The magnet half of a servo motor's holding brake must pull a steel armature across a 0.15 mm gap against four 70 N springs, 5 mm across and 16.15 mm long when fitted, and pass 14 W to the plate it sits on. Zero is the floor of that plate's recess, 56.1 mm across and 3 mm deep, with three M3 threads at radius 25 (90°, 210°, 330°); the pole face is at 23 mm, where three more M3 screws at radius 25 (30°, 150°, 270°) hold the brake together, a ring coil 42.8 × 30.2 × 18.5 mm with two 1.2 mm leads goes inside, an 11.8 mm shaft turns through the middle, and motor leads need a path down both sides, ±x, inside a 64 mm bore. Output is 600 a year.

It is both magnet core and frame, so it is low-carbon steel, S235, turned from bar to 56 mm and zinc-plated. The coil's groove, 43 × 30 × 19 mm, is cut from the pole face and leaves a 4 mm floor to carry the flux and the heat.

Springs and screws all share the outer pole ring, 6.5 mm wide. The spring holes are 5.2 mm across and 16 deep, centred in it at radius 24.75, which leaves only 0.65 mm of steel each side; they must be drilled true. I put them between the screws, at 60° from the x axis, away from the flats.

Flats 51 mm apart leave 6.5 mm to the surrounding bore for the motor leads. A 4 mm cross hole in one flat brings the coil's own leads out. The 14 mm bore clears the shaft by 1.1 mm.

CAD program (build123d, mm):

```python
"""Brake body."""

from math import cos, radians, sin
from build123d import *

LEAD_IN = 0.5
M3 = 3
M3_DRILL = 2.5
M3_CLOSE = 3.2
END_THREAD, END_DRILL = 7.5, 9.5  # depths of blind M3 holes
FRAME = 70
BRAKE_D, BRAKE_FLATS, BRAKE_CIRCLE, BRAKE_SCREW_ANGLE = 56, 51, 50, 90  # the leads run down the flats
BRAKE_BODY_L = 23
BRAKE_BODY_BORE = 14
COIL_IN_D = 30
COIL_OUT_D = 43
COIL_DEPTH = 19
COIL_LEAD_D = 4
COIL_LEAD_Z = 10
SPRING_ANGLE = 60
SPRING_HOLE_D = 5.2
SPRING_DEPTH = 16
UP = (Align.CENTER, Align.CENTER, Align.MIN)
DOWN = (Align.CENTER, Align.CENTER, Align.MAX)
CUT = Mode.SUBTRACT


def polar(r, angle):
    return r * cos(radians(angle)), r * sin(radians(angle))


def circle_of(r, count, first=0):
    return [polar(r, first + k * 360 / count) for k in range(count)]


def corners(dx, dy):
    return [(sx * dx / 2, sy * dy / 2) for sx, sy in ((1, 1), (-1, 1), (-1, -1), (1, -1))]


BRAKE_SCREWS = circle_of(BRAKE_CIRCLE / 2, 3, BRAKE_SCREW_ANGLE)
UNIT_SCREWS = circle_of(BRAKE_CIRCLE / 2, 3, -BRAKE_SCREW_ANGLE)
BRAKE_SPRINGS = corners(*polar((BRAKE_D + COIL_OUT_D) / 2, SPRING_ANGLE))


def from_above(points, z=0):
    return [Location((x, y, z)) for x, y in points]


def rims(part, d, z):
    """The round edges of diameter d about the axis, at height z."""
    return [e for e in part.edges().filter_by(GeomType.CIRCLE) if abs(2 * e.radius - d) < 0.005 and (e.arc_center - Vector(0, 0, z)).length < 0.005]


def blind_thread(d, length, drill, depth):
    """A tapped hole into -z: the thread, and the drilled hole under it."""
    with BuildPart(mode=Mode.PRIVATE) as hole:
        Cylinder(d / 2, length, align=DOWN)
        Cylinder(drill / 2, depth, align=DOWN)
    return hole.part


def ring(outside, bore, height):
    with BuildPart() as part:
        with BuildSketch():
            Circle(outside / 2)
            Circle(bore / 2, mode=CUT)
        extrude(amount=height)
    return part.part


with BuildPart() as body:
    Cylinder(BRAKE_D / 2, BRAKE_BODY_L, align=UP)
    Hole(BRAKE_BODY_BORE / 2)
    chamfer(rims(body, BRAKE_D, 0), LEAD_IN)
    Box(BRAKE_FLATS, FRAME, BRAKE_BODY_L, align=UP, mode=Mode.INTERSECT)
    with Locations((0, 0, BRAKE_BODY_L - COIL_DEPTH)):
        add(ring(COIL_OUT_D, COIL_IN_D, COIL_DEPTH), mode=CUT)
    with Locations(from_above(BRAKE_SPRINGS, BRAKE_BODY_L)):
        Cylinder(SPRING_HOLE_D / 2, SPRING_DEPTH, align=DOWN, mode=CUT)
    with Locations(BRAKE_SCREWS):
        Hole(M3_CLOSE / 2)
    with Locations(from_above(UNIT_SCREWS, BRAKE_BODY_L)):
        add(blind_thread(M3, END_THREAD, M3_DRILL, END_DRILL), mode=CUT)
    with BuildSketch(Plane.YZ.offset(BRAKE_FLATS / 2)):
        with Locations((0, COIL_LEAD_Z)):
            Circle(COIL_LEAD_D / 2)
    extrude(amount=-(BRAKE_FLATS - COIL_OUT_D) / 2 - 1, mode=CUT)

result = body.part
```
